- Shaft of a direct-drive gimbal motor. A cable with its plug already on must pass through it.
- Heights count from the lower bearing's outer face, upward.
- Aluminium hub: 7.0 mm bore from -4.0 to -0.3; the shaft is put in from below and must not turn or creep.
- Two bearings, 6 mm bore, between 0 and 10.6. Their inner rings must slide on.
- Above them: a wave washer (0.4 when fitted, 12 N), a DIN 471 circlip 6 x 0.7, then a ring magnet of 6.05 bore, 1 mm thick.
- A fixed circuit board lies at 14.7.
- Plug: 3.45 x 1.3 mm when passed edgewise, followed by six wires of 0.7 mm.
- Load: 0.25 N·m of bending from short arm, clamp and phone.
- Two in each gimbal: 200,000 a year.

The plug's diagonal is 3.7 mm and the bearings allow 6 outside, so the wall is what remains. A 4.8 mm bore gives the plug room to wriggle and leaves 0.6 mm of wall, or 0.45 under the circlip's groove.

Bending is mild: 250 N·mm over a section modulus of 12.4 mm³ is 20 MPa. Steel is chosen for its surfaces. The knurl must bite into aluminium, and the journal must stay true under sliding rings. Heat-treated 42CrMo4 bar does both. The shaft is turned, drilled, knurled and parted off in one run, and only the journal is ground, to 5.99 mm.

The 7.03 mm seat is drawn without its knurl, whose crests measure 7.15 mm across, 0.15 more than the hub's bore. The seat ends in a shoulder at 0, which carries the lower bearing's inner ring. An 8 mm collar, 0.6 thick, stops the shaft against the hub. The groove's upper wall lies at 11.7, so the washer always has its 0.4 mm. The end at 13.1 carries the magnet and stays 1.6 under the board. Both mouths of the bore are chamfered for the wires.

CAD program (OpenSCAD, mm):

```openscad
// Motor shaft. A loom passes its bore with the plug on. Its seat in the hub is knurled, but drawn plain. z = 0 lies 3 mm above the lower bearing's outer face.

$fn = 96;

HUB_END = -7;
BEARING_BORE = 6;
JOURNAL = BEARING_BORE - 0.01;
BEARINGS = [-3, 7.6];  // their outer faces
SHAFT_SEAT = 7;
SHAFT_COLLAR = 8;
SHAFT_BORE = 4.8;
SHAFT_MOUTH = 0.2;
SHAFT_START = -7.6;
SHAFT_END = 10.1;
WAVE_FITTED = 0.4;
// DIN 471 for a shaft of 6
CLIP_T = 0.7;
CLIP_GROOVE = 5.7;
CLIP_GROOVE_W = 0.8;
CLIP_TOP = BEARINGS[1] + WAVE_FITTED + CLIP_T;

// A body of revolution about z through corners [r, z].
module turned(corners) {
    rotate_extrude() polygon(corners);
}

module tube(outside, inside, z0, z1) {
    turned([[inside / 2, z0], [outside / 2, z0], [outside / 2, z1], [inside / 2, z1]]);
}

// From the journal's shoulder to the collar's end.
seat = SHAFT_SEAT / 2 + 0.015;
shaft_steps = [
    [JOURNAL / 2, BEARINGS[0]],
    [seat - 0.1, BEARINGS[0]],
    [seat, BEARINGS[0] - 0.3],
    [seat, HUB_END],
    [SHAFT_COLLAR / 2, HUB_END],
    [SHAFT_COLLAR / 2, SHAFT_START]
];

r = SHAFT_BORE / 2;
bore = [
    [r + SHAFT_MOUTH, SHAFT_START],
    [r, SHAFT_START + SHAFT_MOUTH],
    [r, SHAFT_END - SHAFT_MOUTH],
    [r + SHAFT_MOUTH, SHAFT_END]
];

difference() {
    turned(concat(
        [[JOURNAL / 2 - 0.2, SHAFT_END], [JOURNAL / 2, SHAFT_END - 0.3]],
        shaft_steps,
        bore
    ));
    tube(SHAFT_SEAT, CLIP_GROOVE, CLIP_TOP - CLIP_GROOVE_W, CLIP_TOP);
}
```
